We need a pin for an intermediate gear in the tether guide of a small winch. It runs under lake water with some silt, at about 90 rpm.

Measure from the inner face of the frame's cheek. The cheek is plastic, 1.8 mm thick, with a 3.0 mm hole; the pin must stand on this cheek alone. The gear turns on the pin inside the cheek. Its bore is 4.2 mm, its hub 3.1 mm long and 8 mm across. A drum flange rotates 5.4 mm inside the cheek's face, and a wall stands 4.6 mm outside it, so there is no reaching in from the ends once the guide is in place. The pin is fitted from the inside, on the bench.

The gear's teeth push across the pin with less than 5 N, centred 2.5 mm from the cheek's inner face. It must keep the gear on and be removable. 4,000 are used a year.

One short pin has to be axle, shoulder and retainer. Its 8 mm head is twice the journal's diameter, so it is cold headed from 304 stainless wire rather than turned down from thick bar. Only the clip's groove is cut afterwards.

The journal is 4 mm across and 3.4 mm long, which leaves the gear 0.2 mm of play in its bore and 0.3 mm along the pin. The head, 1 mm thick, keeps the gear on and ends 1 mm short of the drum flange.

Behind the journal the pin steps down to 2.85 mm and passes the cheek. The step bears on the cheek's face and takes the tilting load: 5 N at 2.5 mm gives 12.5 N·mm, or under 6 MPa in the pin, and under 19 MPa even if all of it reached the clip's groove. Outside the cheek that groove, 1.9 mm across and 0.55 mm wide, takes a standard clip 0.5 mm thick, with about 0.15 mm of end play. This 1.9 mm clip suits shafts of 2.5 to 3 mm. The next size, 2.3 mm, is made for shafts of 3 to 4 mm, and the pin is 0.15 mm too thin for it. The pin ends 3.45 mm from the datum, 1.15 mm clear of the wall.

The part in build123d (millimetres):

```python
"""Idler pin. Its shoulder bears on the frame's cheek, and a clip behind the cheek keeps it there."""

from build123d import *

IDLER_JOURNAL = (4, 3.4)
IDLER_HEAD = (8, 1)
IDLER_SEAT = (2.85, 1.9)
CLIP_GROOVE = (1.9, 0.55)  # for the DIN 6799 clip that suits shafts of 2.5 to 3 mm


def spun(*points, mode=Mode.ADD):
    """Revolves (radius, z) corners about Z. A list in place of a corner is a smooth curve from the corner before it."""
    edges, here = [], Vector(points[0][0], 0, points[0][1])
    for step in (*points[1:], points[0]):
        run = [Vector(r, 0, z) for r, z in (step if isinstance(step, list) else [step])]
        if (run[-1] - here).length > 1e-6:
            edges.append(Edge.make_line(here, run[0]) if len(run) == 1 else Edge.make_three_point_arc(here, *run) if len(run) == 2 else Edge.make_spline([here, *run]))
        here = run[-1]
    add(Solid.revolve(Face(Wire(edges)), 360, Axis.Z), mode=mode)


(journal, long), (head, high), (seat, deep), (neck, wide) = IDLER_JOURNAL, IDLER_HEAD, IDLER_SEAT, CLIP_GROOVE
end = -deep - wide - 1
with BuildPart() as pin:
    spun((0, end), (seat / 2 - 0.2, end), (seat / 2, end + 0.2), (seat / 2, -deep - wide), (neck / 2, -deep - wide), (neck / 2, -deep), (seat / 2, -deep), (seat / 2, 0),
         (journal / 2, 0), (journal / 2, long), (head / 2, long), (head / 2, long + high), (0, long + high))

result = pin.part
```
